This is the snout of a 2–20 µL pipette: it carries the disposable tip, guides air to it and holds the piston's seal. Heights are from its lower end. The tip's bore is 5.2 mm at the rim, narrows 0.07 mm per mm, and must seat 7 mm deep with 0.04 mm of press, under a 20 N push. An ejector collar slides outside; its bore is Ø5.85 mm at 8.3 mm and Ø6.87 mm at 65 mm. At 81.5 mm the snout meets the pipette's body, which offers an M10 × 1 thread, 10 mm deep. A Ø1.785 mm rod comes down the axis. Its full diameter ends at 33.9 mm at the highest and its tip at 21.7 mm at the lowest. It is sealed by an O-ring 1.7 × 1.2 mm, squeezed 10 to 20%, under a Ø3.6 mm spring; a Ø6.1 mm spring sits above. Users unscrew it for cleaning and steam it at 121 °C. Volume: 50,000 a year.

Steam, ethanol and a thread that is opened often rule out the cheaper clear plastics; PVDF stands all three and moulds well. The rod slides through a fixed seal, so no long precise bore is needed.

The end is Ø4.75: the tip's bore 7 mm deep is 4.71, plus 0.04 of press. The taper runs on for 10 mm, and a slim barrel then grows to Ø6.6, inside the collar's bore.

The seal seat is at 35 mm, 1.1 mm above the highest end of the rod's full diameter. Its Ø3.8 bore leaves 1.01 mm for the 1.2 mm cord, a squeeze of 16%. At 74 mm the bore steps to Ø6.8, which gives a shoulder and room for the upper spring. Below the seal the air passage narrows to about Ø1.9, which keeps the trapped air small.

A hexagon, 11 mm across flats, takes a spanner. The tool parts there, so no line crosses the sealing taper, and two core pins meet at 14 mm.

The model, in CadQuery:

```python
"""Tip cone."""

import math

import cadquery as cq

DRAFT = 0.009  # half a degree a side
STROKE, BLOW_OUT = 8, 3
HANDLE_Z = 126.5
NUT_L = 6
STOP_H = 28
GUIDE_FLOOR = STOP_H - NUT_L - STROKE - BLOW_OUT - 1
TIP_L = 52
NOSE_D, TAPER, TAPER_L, SEAT_DEPTH = 4.75, 0.07, 10, 7  # the cone ends at the standard depth in the tip
CONE_Z = TIP_L - SEAT_DEPTH
BARREL_D, CONE_AF, CONE_HEX_L = 6.6, 11, 7.5
CONE_L = HANDLE_Z - CONE_Z
CONE_THREAD = 10
CONE_THREAD_L = GUIDE_FLOOR
WAIST, SEAL_SEAT, SEAL_BORE, CONE_BORE = 14, 35, 3.8, 6.8


def turned(*points):
    """A solid of revolution about z, from (radius, height) points."""
    return cq.Workplane("XZ").polyline(points).close().revolve(360, (0, 0), (0, 1))


bush, top = CONE_L - CONE_HEX_L, CONE_L + CONE_THREAD_L
body = turned(
    (0, 0), (NOSE_D / 2, 0), ((NOSE_D + TAPER * TAPER_L) / 2, TAPER_L),
    (BARREL_D / 2, bush - 7.5), (CONE_AF / 2 - 0.2, bush), (CONE_THREAD / 2, CONE_L), (CONE_THREAD / 2, top), (0, top),
).faces("<Z").edges().fillet(0.2)

# spanner hexagon
hexagon = (
    cq.Workplane("XY", origin=(0, 0, bush))
    .polygon(6, CONE_AF - 2 * CONE_HEX_L * math.tan(math.radians(0.6)), circumscribed=True)
    .workplane(offset=CONE_HEX_L)
    .polygon(6, CONE_AF, circumscribed=True)
    .loft(ruled=True)
    .rotate((0, 0, 0), (0, 0, 1), 30)
)

# air passage, cylinder, seal seat and spring room
bore = turned(
    (0, 0), (1.05, 0), (1.05 - DRAFT * WAIST, WAIST), (0.94, WAIST),
    (0.94 + DRAFT * (SEAL_SEAT - WAIST), SEAL_SEAT), (SEAL_BORE / 2, SEAL_SEAT),
    (SEAL_BORE / 2 + DRAFT * (bush - SEAL_SEAT), bush), (CONE_BORE / 2, bush),
    (CONE_BORE / 2 + DRAFT * (top - bush), top), (0, top),
)

result = body.union(hexagon).cut(bore)
```
